- Turns a motor shaft's rotation into a 4 mm circle for a mixer's head, at 3,000 rpm.
- Datum: motor face and shaft axis. The shaft is 8 mm across and ends at 20 mm in a 0.8 mm chamfer, with a flat 3.5 mm from its axis over the top 15 mm.
- Two bearings, 8 mm bore and 12 mm high together, sit from 36 mm up, 2 mm off the axis. An M4 screw and washer hold them from above.
- Two balance plates: the lower one's top at 11 mm (12.4 mm eye on the shaft axis), the upper one's underside at 23 mm (10.9 mm eye on the bearing axis). Two M3 screws, 9 mm either side of the axis and square to the offset, pass from the lower into the upper.
- Screw heads on the motor reach 5.6 mm, beyond 15 mm radius.
- Loads: sideways 28 N at 49 mm and 6 N at 61 mm; 15 N down, 15 mm off the bearing axis.
- 3,000 a year.

Apart from the screw holes, everything here is round about one of two parallel axes, so it is turned from free-cutting steel bar, with the pin cut in offset jaws.

The 8 mm bore has a flat floor 15 mm deep that stands on the shaft's end. The downward push goes straight into the shaft, and the height sets itself. An M4 set screw on the flat drives the part and keeps it from lifting.

The hub is 25 mm across and 12 mm thick, which fills the space between the plates and leaves 1.8 mm outside their screw holes. A 12 mm nose and a 10.5 mm neck centre the plates.

The neck ends in the bearings' shoulder. The pin is 11.6 mm long, 0.4 mm short of the bearings, so the washer clamps the rings and not the pin. A relief 1 mm long and 7.6 mm across clears the bearing's corner. It is the weakest section: (28 x 13 + 6 x 25 + 15 x 15) / 43 = 17 MPa, which is low for steel.

The model, in build123d:

```python
"""Eccentric. Hub on the motor shaft, with the crank pin offset along x.

z = 0 is its underside, 5 mm above the motor face; MOTOR_Z, HUB_Z and BEARING_Z are heights above the bench.
"""

from math import radians, tan
from build123d import *

MOTOR_Z = 77
SHAFT_D = 8
SHAFT_L = 20
THROW = 2
HUB_Z, NOSE_D, NOSE_H, HUB_D, HUB_H, NECK_D, SET_SCREW_H = 82, 12, 6, 25, 18, 10.5, 11
SEAT_DEPTH = MOTOR_Z + SHAFT_L - HUB_Z
SHAFT_BORE = (SEAT_DEPTH - 0.6, 7.8)  # reamed depth, and the flat-bottom drill
WEIGHT_SCREWS = [(0, -9), (0, 9)]
BEARING_Z = 113
BEARING_BORE = 8
BEARING_W = 6
BEARINGS = 2
STACK = BEARINGS * BEARING_W
SHOULDER_H, PIN_L, RELIEF = BEARING_Z - HUB_Z, STACK - 0.4, (1, 0.2)
M3_CLEAR = 3.4
PIN_THREAD = (4, 8.5, 3.3, 10.5)
UP = (Align.CENTER, Align.CENTER, Align.MIN)


def slope(angle):
    return tan(radians(angle))


def blind_hole(d, depth, drill_d, drill_depth):
    """A tapped hole down from z = 0, with the drill's point under it."""
    point = drill_d / 2 / slope(59)
    outline = [(0, 0), (d / 2, 0), (d / 2, -depth), (drill_d / 2, -depth), (drill_d / 2, -drill_depth), (0, -drill_depth - point)]
    return Solid.revolve(Face(Wire.make_polygon([(r, 0, z) for r, z in outline])), 360, Axis.Z)


with BuildPart() as eccentric:
    Cylinder(NOSE_D / 2, NOSE_H, align=UP)
    with Locations((0, 0, NOSE_H)):
        Cylinder(HUB_D / 2, HUB_H - NOSE_H, align=UP)
    with Locations((THROW, 0, HUB_H)):
        Cylinder(NECK_D / 2, SHOULDER_H - HUB_H, align=UP)
        Cylinder(BEARING_BORE / 2 - RELIEF[1], SHOULDER_H - HUB_H + RELIEF[0], align=UP)
    with Locations((THROW, 0, SHOULDER_H + RELIEF[0])):
        Cylinder(BEARING_BORE / 2, PIN_L - RELIEF[0], align=UP)
    Cylinder(SHAFT_D / 2, SHAFT_BORE[0], align=UP, mode=Mode.SUBTRACT)  # H7
    Cylinder(SHAFT_BORE[1] / 2, SEAT_DEPTH, align=UP, mode=Mode.SUBTRACT)
    rims = eccentric.edges().filter_by(GeomType.CIRCLE).group_by(Axis.Z)
    chamfer([*rims[0], *rims[-1]], 0.5)
    with Locations((THROW, 0, SHOULDER_H + PIN_L)):
        add(blind_hole(*PIN_THREAD), mode=Mode.SUBTRACT)
    with Locations(*WEIGHT_SCREWS):
        Cylinder(M3_CLEAR / 2, HUB_H, align=UP, mode=Mode.SUBTRACT)
    with Locations(Plane.YZ.shift_origin((0, 0, SET_SCREW_H))):
        Cylinder(2, HUB_D, align=UP, mode=Mode.SUBTRACT)  # M4

result = eccentric.part
```
